On a lifting clamp, an energy chain 68 mm wide hangs 710 mm from the centre line and needs a bracket on the clamp's back plate, which is 25 thick, 330 wide to that side, has its corners rounded 10 and can be welded to. From the centre line and the back plate's top edge, the chain's end fitting takes two M5 screws at 681 and 739, 82 down, and the chain leaves it downward from 107 down; two 17 mm hoses, or one cable, run from there back toward the clamp, and an encoder's wire hooks on at 560, 17 down. Chain and contents pull with up to 150 N, also forward and back when the truck brakes; 40 are needed a year, for dry halls.

The load is small, but it hangs 380 mm outside the back plate. I cut one flat bracket from 15 mm S235 by laser. The nine 5.5 mm holes are too narrow for the laser in this thickness, so it only marks them, and they are drilled. It sits on the plate's top edge over 65 mm, up to the rounded corner, and also bears on its side edge, so it locates itself for welding.

The arm is 90 deep. When the truck brakes, 150 N × 380 mm bends it the weak way, with about 17 MPa. The depth is there for the hoses: three pairs of 5.5 mm holes, 50 apart in height, take cable ties around both.

At the end a leg 80 wide runs down to 357 below the plate's top. It carries the chain's screws and gives the chain another 250 mm to lean on below its fitting. The encoder's wire has its own hole near the lower edge.

The plate is flat, so turned over it serves the other side.

CAD program (CadQuery, mm):

```python
"""Chain bar. x = 0 is the centre line; y = 0 lies 4427 below the back plate's top edge, which is at FRAME_TOP."""

import cadquery as cq


def grid(us, vs):
    return [(u, v) for u in us for v in vs]


def both(v):
    return (-v, v)


GUIDE_Y = 710
GUIDE = (80, 60, 4)
LOOP_END = 4320
END_H = 50
WIRE_AT = (-282, -560)
CLAMP_Y = 330
TIERS = (3820, 4300)
ARM_H = 310
RIB_T = 45
BUSH_FLANGE = (58, 2.5)
FRAME_H, BOX_SPACER_T = ARM_H - 2 * (RIB_T + BUSH_FLANGE[1]) - 1, 20
FRAME_TOP = TIERS[1] + FRAME_H / 2 + BOX_SPACER_T
YOKE_BAR_T, YOKE_BAR_Z, BAR_TIES = 15, (4400, 4490), (590, 470, 355)
CLEAR = {3: 3.4, 4: 4.5, 5: 5.5, 6: 6.6, 8: 9, 10: 11, 12: 13.5, 16: 17.5, 20: 22, 24: 26}


def about(centre, points):
    return [(centre[0] + u, centre[1] + v) for u, v in points]


END_HOLES = grid(both(29), (END_H / 2,))

low, high = YOKE_BAR_Z
a, b = GUIDE_Y - GUIDE[0] / 2, GUIDE_Y + GUIDE[0] / 2

bar = (
    cq.Workplane("XY")
    .polyline([
        (255, FRAME_TOP), (CLAMP_Y, FRAME_TOP), (CLAMP_Y, low), (a, low),
        (a, LOOP_END - 250), (b, LOOP_END - 250), (b, high - 50), (b - 50, high), (255, high),
    ])
    .close()
    .extrude(YOKE_BAR_T)
)

# the sloped corner, the inside corner and the free end's corner
bar = (
    bar.edges("|Z")
    .edges(cq.selectors.BoxSelector((b - 51, high - 51, -1), (b + 1, high + 1, YOKE_BAR_T + 1)))
    .fillet(20)
)
for corner in [(a, low), (255, high)]:
    bar = (
        bar.edges("|Z")
        .edges(cq.selectors.NearestToPointSelector((*corner, YOKE_BAR_T / 2)))
        .fillet(10)
    )

# for the chain's end, cable ties and the encoder's wire
holes = (
    cq.Workplane("XY")
    .pushPoints(
        about((GUIDE_Y, LOOP_END), END_HOLES)
        + grid(BAR_TIES, (low + 20, high - 20))
        + [(-WIRE_AT[1], low + 10)]
    )
    .circle(CLEAR[5] / 2)
    .extrude(YOKE_BAR_T)
)

result = bar.cut(holes)
```
